The nozzle leads shielding gas round the tip of a robot's welding torch and catches the spatter. The operator unscrews it by hand to clean it.

It screws onto an insulating bush with an M22 × 1 spigot, 16 mm long and threaded but for the 2 mm next to its shoulder, and stops against that shoulder, of 25 mm diameter. From that shoulder, forward:

- A holder of 11 mm diameter reaches to 30 mm. Four gas holes leave it at 19 mm.
- The contact tip follows, 8 mm thick up to 54 mm, then tapering to 5 mm at its end at 66 mm.

The tip must end just inside the nozzle, and nothing live may touch it. The arc burns some 15 mm beyond the tip. The front has to get into corners between plates. One per torch, 1,200 a year, and spares.

The mouth sits next to the arc, so the nozzle is copper: it spreads the heat back quickly, and spatter sticks to it less than to steel. It is turned from bar and tumbled smooth.

It is 68 mm long, so the tip ends 2 mm inside the mouth. The M22 × 1 thread is at the rear, with a short relief of 22.4 mm at its start. The outside is 25 mm, flush with the bush's shoulder, which leaves 1.5 mm over the thread.

Round the gas holes the bore is 21 mm, so the jets have 5 mm to spread before they meet the wall. It then narrows in two cones to 19 and 16 mm, which evens out the flow. At the 8 mm tip that still leaves 4 mm all round. Outside, the last 26 mm taper to 19 mm to get into corners, with a 1.5 mm wall at the mouth.

CAD program (FreeCAD, mm):

```python
"""Gas nozzle. z runs forward, and the bush's shoulder lies at z = 4."""

import FreeCAD as App
import Part
from FreeCAD import Vector

FINE_PITCH = 1
NOZZLE_THREAD = 22
THREAD_END = 20

# (diameter, z)
outside = [(24.4, 4), (25, 4.3), (25, 46), (19, 72)]
inside = [
    (22.4, 4),
    (22.4, 7),
    (NOZZLE_THREAD, 7),
    (NOZZLE_THREAD, THREAD_END + 1),
    (NOZZLE_THREAD - FINE_PITCH, THREAD_END + 1),
    (NOZZLE_THREAD - FINE_PITCH, 26),
    (19, 28),
    (19, 42),
    (16, 50),
    (16, 72),
]

points = [Vector(d / 2, 0, z) for d, z in outside + inside[::-1]]
profile = Part.Face(Part.makePolygon(points + points[:1]))
piece = profile.revolve(Vector(0, 0, 0), Vector(0, 0, 1), 360)

result = piece
Part.show(result)
```
